A safety scanner hangs through the floor plate at a robot's corner. This part holds it at a set tilt. Datum: x to the right seen from outside, y inward from the corner's face, z up from the plate's top.

- The plate is 3 mm thick. M4 threads open downward at x ±17, y 36. Other nuts hang 2 mm below it at x ±17, y 14, 8 mm across.
- The scanner weighs 0.67 kg. Its head axis is at y −38, and its beam 72 mm above its base and 16 mm above the datum.
- The beam's plane falls 4.2° outward and 4.2° toward −x.
- Its base has M5 threads 18 mm either side of the head axis, and the cable leaves between them. The tilted body reaches in to y 13.
- Room: 100 mm below the datum. Only a steel bar, 8 mm deep, crosses right under the plate at 45°; its near edge runs along x + y = 72.
- At 1.9 m the beam may sag 15 mm at most.
- 120 a year.

Sag decides the material. The scanner's 6.6 N hang about 60 mm from the upright web. In 2 mm steel, 52 mm wide, that turns the beam by about 0.25°, or 8 mm at 1.9 m. Aluminium of that thickness would turn three times as far and miss the limit.

So it is a laser-cut Z of S235, zinc plated. The upper tab screws up under the plate. The web stands at y 21 to 23, between the hanging nuts and the tab's screws and clear of the scanner's body. The lower shelf runs out under the scanner.

Both tilts come from the lower bend alone: its line runs 4.2° askew across the web, and it stands open by 4.2°. But an ordinary press brake holds each bend only to about ±0.5°. That moves the beam 17 mm at 1.9 m, or 33 mm if one bend is too open and the other too tight, which is more than the sag. So measure the beam's height there on each robot, and shim the scanner's base until it is right. A blank bent from its wrong face gives a mirror image, which fits the same holes but falls toward +x: scrap it.

The shelf has two 5.5 mm holes for the scanner's screws and a 22 mm hole for its cable.

The model, in FreeCAD:

```python
"""Scanner bracket. Screwed under the floor plate, inward of the hanging nuts. Its lower bend runs askew and stands open, which gives the scan plane its dip"""

import FreeCAD as App
import Part
from FreeCAD import Vector
from math import cos, radians, tan


def row(x, y=0):
    return [(x, y), (-x, y)]


SKIRT_Z1 = 262
COVER_T = 2
RIM_GAP = 3
FLOOR_T = 3
WALL_HOLE = 14
FLOOR_Z = SKIRT_Z1 + RIM_GAP
FLOOR_TOP = FLOOR_Z + FLOOR_T
SCANNER_OUT, SCANNER_EYE, SCANNER_HOLES, HANGER_HOLES = 38, 72, row(18), row(17, 36)  # head axis outward of the corner's face; beam above the scanner's base; screws in base and plate
SCAN_Z, SCAN_DIP = 284, 6
CLEAR = {3: 3.4, 4: 4.5, 5: 5.5, 6: 6.6, 8: 9, 10: 10.5, 12: 12.5}


def up(spots):
    return [App.Placement(Vector(x, y, 0), App.Rotation()) for x, y in spots]


def on(frames, places):
    """Each place in each frame."""
    return [f * p for f in frames for p in places]


def holes(shape, d, places, depth=8):
    """Shape with a hole at each place, depth to either side of it."""
    drill = Part.makeCylinder(d / 2, 2 * depth, Vector(0, 0, -depth))
    return shape.cut([drill.transformed(p.toMatrix()) for p in places])


def folded(line, t, half):
    """Bent sheet, t thick and half wide to each side of the YZ plane, that lies to the left of the line; the inside radius is t."""
    near = [Vector(0, y, z) for y, z in line]
    ways = [(b - a).normalize() for a, b in zip(near, near[1:])]
    left = [Vector(0, -w.z, w.y) for w in ways]
    far = [p + (a + b) * (t / (1 + a.dot(b))) for p, a, b in zip(near, [left[0], *left], [*left, left[-1]])]
    outside = [a.cross(b).x > 0 for a, b in zip(ways, ways[1:])]
    section = Part.Face(Part.makePolygon(near + far[::-1] + near[:1]))
    section.translate(Vector(-half, 0, 0))
    sheet = section.extrude(Vector(2 * half, 0, 0))
    for n, f, o in zip(near[1:-1], far[1:-1], outside):
        for corner, radius in ((n, 2 * t if o else t), (f, t if o else 2 * t)):
            bend = [e for e in sheet.Edges if e.CenterOfMass.distanceToPoint(corner) < 1e-4]
            sheet = sheet.makeFillet(radius, bend)
    return sheet


SCAN_TILT = SCAN_DIP * cos(radians(45))  # a scanner stands across its corner, so the dip is as much roll as pitch
SCAN_ROLL = App.Placement(Vector(0, -SCANNER_OUT, SCAN_Z - FLOOR_TOP), App.Rotation(Vector(0, 1, 0), -SCAN_TILT))
SCAN_PITCH = App.Placement(Vector(0, 0, 0), App.Rotation(Vector(1, 0, 0), SCAN_TILT)) * App.Placement(Vector(0, 0, -SCANNER_EYE), App.Rotation())

high, web, half, leg = -FLOOR_T - COVER_T, WALL_HOLE + 9, 26, 8
toe, heel = (SCAN_PITCH.multVec(Vector(0, y, -COVER_T)) for y in (-20, 0))
back = web + SCANNER_OUT
low, seat = heel.z + (back - heel.y) * tan(radians(SCAN_TILT)), SCAN_ROLL * SCAN_PITCH

upper = folded([(web, high - leg), (web, high), (HANGER_HOLES[0][1] + 8, high)], COVER_T, half)

corners = [Vector(half, web, high - leg), Vector(-half, web, high - leg)]
for x in (-half, half):
    p = SCAN_ROLL.multVec(Vector(x, 0, low + leg))
    corners.append(Vector(p.x, web, p.z))
middle = Part.Face(Part.makePolygon(corners + corners[:1])).extrude(Vector(0, -COVER_T, 0))

lower = folded([(toe.y, toe.z), (back, low), (back, low + leg)], COVER_T, half).transformed(SCAN_ROLL.toMatrix())

bracket = upper.multiFuse([middle, lower]).removeSplitter()
bracket = holes(bracket, CLEAR[4], up(HANGER_HOLES))
bracket = holes(bracket, CLEAR[5], on([seat], up(SCANNER_HOLES)))
bracket = holes(bracket, 22, [seat])

result = bracket
Part.show(result)
```
